This cover closes the rod end of a 40 mm air cylinder and guides the rod. It is held between two housing halves. Datum: its face toward the piston, on the rod axis; sizes in mm.

- Barrel: bore 40, end face at height 5, sealed by a 36 x 2 O-ring.
- Housing: seat Ø43 up to height 9; above that a pocket 23.2 wide, from x -17 to 30.3, up to 22.2.
- Rod Ø11.95, with a bought bush 12 x 18 x 8 and a lip seal 12 x 18 x 4.5. A housing ledge above keeps both in.
- The piston's Ø16 hub, 6.5 high, stops here; its main face must stay 0.5 clear so that air can enter.
- Air arrives from either side at x 22.5, height 16, through Ø3.5 passages with face O-rings.
- Proof pressure 1.2 MPa, 1,508 N on the stop.
- 3,000 a year.

Most of this piece is round about the rod, so it is turned from 6061-T6 bar. Only the tongue that fills the housing pocket is milled.

A 39.9 mm spigot, 5 mm long, centres the barrel and carries the O-ring. The 42.9 mm flange above it, 4 mm thick, is clamped between barrel and housing. The tongue is 23 mm wide and reaches x 30, which brings solid metal to the air passages.

A room 17 mm wide and 6 mm deep takes the piston's hub. As the hub is 6.5 mm high, it lands first and leaves the 0.5 mm air gap. The landing ring is about 63 mm², so 1,508 N gives 24 MPa.

The 18 mm seat is 13 mm long: seal, bush and 0.5 mm of play. A 3.5 mm cross hole serves both sides. From its middle a slanted 3.2 mm hole leads to the piston face at x 11.5, between the hub's room and the O-ring groove.

CAD program (FreeCAD, mm):

```python
"""Front cover. Lies between the halves."""

import FreeCAD as App
import Part
from FreeCAD import Vector

PORT_AT = (25, 117)
AIR_X = 22.5
AIR_D = 3.5
BORE_D = 40
PILOT_D = 42.9
SPIGOT_D = 39.9
GLAND_Z, SPIGOT_H, FLANGE_TOP, GLAND_H = 101, 5, 9, 22  # front cover
TONGUE_X, TONGUE_Y, TONGUE_R, TONGUE_FOOT, TONGUE_BEVEL = -13, 11.5, 30, 9.5, 2
HUB_ROOM = (17, 6)
ROD_CLEAR_D = 12.5
ROD_BUSH_D = 18
ROD_SEAL_Z = 9
GLAND_AIR_X, INNER_AIR_D = 11.5, 3.2  # the slanted passage: x of its mouth, and its diameter


def revolved(profile):
    """A solid about z from its half section (radius, z)."""
    points = [Vector(r, 0, z) for r, z in profile]
    face = Part.Face(Part.makePolygon(points + points[:1]))
    return face.revolve(Vector(0, 0, 0), Vector(0, 0, 1), 360)


SPIGOT_GROOVE = (36.8, 1.2, 2.65)  # diameter, foot, width


def front_cover_profile():
    """Outside and bore, each from the piston's side up."""
    spigot, flange, room, seat = SPIGOT_D / 2, PILOT_D / 2, HUB_ROOM[0] / 2, ROD_BUSH_D / 2
    return ([(spigot - 0.4, 0), (spigot, 0.6), (spigot, SPIGOT_H), (flange, SPIGOT_H), (flange, TONGUE_FOOT), (TONGUE_R - TONGUE_BEVEL, TONGUE_FOOT),
             (TONGUE_R, TONGUE_FOOT + TONGUE_BEVEL), (TONGUE_R, GLAND_H - TONGUE_BEVEL), (TONGUE_R - TONGUE_BEVEL, GLAND_H)],
            [(room + 0.3, 0), (room, 0.3), (room, HUB_ROOM[1]), (ROD_CLEAR_D / 2, HUB_ROOM[1]), (ROD_CLEAR_D / 2, ROD_SEAL_Z), (seat, ROD_SEAL_Z), (seat, GLAND_H - 0.8), (seat + 0.4, GLAND_H)])


def tongue_block():
    block = Part.makeBox(TONGUE_R + 1 - TONGUE_X, 2 * TONGUE_Y, GLAND_H, Vector(TONGUE_X, -TONGUE_Y, FLANGE_TOP))
    corners = [e for e in block.Edges
               if e.BoundBox.ZLength > GLAND_H / 2 and abs(e.CenterOfMass.x - TONGUE_X) < 0.01]
    return block.makeFillet(2, corners)


def ring_groove(d, foot, width, outside):
    return revolved([(d / 2, foot), (outside / 2, foot), (outside / 2, foot + width), (d / 2, foot + width)])


outside, bore = front_cover_profile()
air_z = PORT_AT[1] - GLAND_Z
cover = revolved(outside + bore[::-1])
cover = cover.cut(ring_groove(*SPIGOT_GROOVE, BORE_D))

around_tongue = Part.makeCylinder(TONGUE_R + 2, GLAND_H, Vector(0, 0, FLANGE_TOP)).cut(tongue_block())
cover = cover.cut(around_tongue)

cover = cover.cut(Part.makeCylinder(AIR_D / 2, 2 * TONGUE_R, Vector(AIR_X, TONGUE_R, air_z), Vector(0, -1, 0)))
cover = cover.cut(Part.makeCylinder(INNER_AIR_D / 2, 2 * air_z, Vector(AIR_X, 0, air_z),
                                    Vector(GLAND_AIR_X - AIR_X, 0, -air_z)))

result = cover.removeSplitter()
Part.show(result)
```
